Under the film carriage of a pallet wrapper hangs a light steel plate that a foot can push up to trip a switch. Four of these carry it, and it must be free to tilt whichever corner is touched. Heights count from the top face of the carriage's 6 mm tray, which has a 13 mm hole for each. The plate is 2 mm thick with 5.5 mm holes, and its top face hangs 32 mm below the datum. It may rise by 18 mm, and nothing may then stand higher than 24 mm, where the film runs. The plate weighs about 1.2 kg. It has to come off from below with a hand tool. Annual need is 600.

A headed pin that hangs loose in its hole gives lift and tilt without a joint. The shank is 10 mm in a hole of 13 mm, so it has 1.5 mm of play all round, and the plate can rise at one corner without binding.

The head is 20 mm across, which leaves a 3.5 mm ledge on the tray all round. It is only 3 mm thick: raised by 18 mm its top stands at 21 mm, under the film at 24. Under the head the shank is 32 mm long, exactly the plate's hanging depth, so no spacer or adjustment is needed.

An M5 thread, 10 mm deep, enters from below, and one screw through the plate's hole clamps it to the shank's end. Round all over and loose in its hole, the pin would turn with the screw, which could be neither tightened nor undone properly. So the shank has two milled flats, 8 mm across and over its lowest 7 mm, where an open-ended spanner holds it from the plate's edge; they leave 1.5 mm of wall beside the thread, and with the plate raised by 18 mm they still end 1 mm below the tray. I turn the pin from C45 bar, head and shank in one piece, and zinc plate it. Each carries only about 3 N at rest, so handling and knocks decide the size.

The part in CadQuery (millimetres):

```python
"""Toe hanger. z = 0 is the shank's lower end, on the plate's top face and 32 below the tray's top face.
TRAY_Z and TOE_Z, the undersides of tray and plate, count from the floor."""

import cadquery as cq

PITCH = {3: 0.5, 4: 0.7, 5: 0.8, 6: 1, 8: 1.25, 10: 1.5, 12: 1.75}
TRAY_Z = 278
TRAY_T = 6
TRAY_TOP = TRAY_Z + TRAY_T
TOE_Z = 250
TOE_T = 2
HANGER_D = 10
HANGER_HEAD = (20, 3)
HANGER_FLATS = (8, 7)  # for a spanner: across, and height from the shank's lower end


def blind_thread(d, depth):
    """Tapped blind hole, upward from z = 0: the core is drilled three pitches deeper and ends in the drill's point."""
    core, end = (d - PITCH[d]) / 2, depth + 3 * PITCH[d]
    return (
        cq.Workplane("XZ")
        .polyline([(0, 0), (d / 2, 0), (d / 2, depth), (core, depth), (core, end), (0, end + 0.6 * core)])
        .close()
        .revolve(360, (0, 0, 0), (0, 1, 0))
    )


r, (head_d, head_t), length = HANGER_D / 2, HANGER_HEAD, TRAY_TOP - TOE_Z - TOE_T
across, flats_h = HANGER_FLATS

shank = cq.Workplane("XY").circle(r).extrude(length).faces("<Z").edges().chamfer(0.5)
head = (
    cq.Workplane("XY", origin=(0, 0, length))
    .circle(head_d / 2)
    .extrude(head_t)
    .faces(">Z")
    .edges()
    .chamfer(0.5)
)
flats = (
    cq.Workplane("XY")
    .pushPoints([(0, -(across + r) / 2), (0, (across + r) / 2)])
    .rect(2 * r, r)
    .extrude(flats_h)
)
hanger = shank.union(head).cut(flats).cut(blind_thread(5, 10))

result = hanger
```
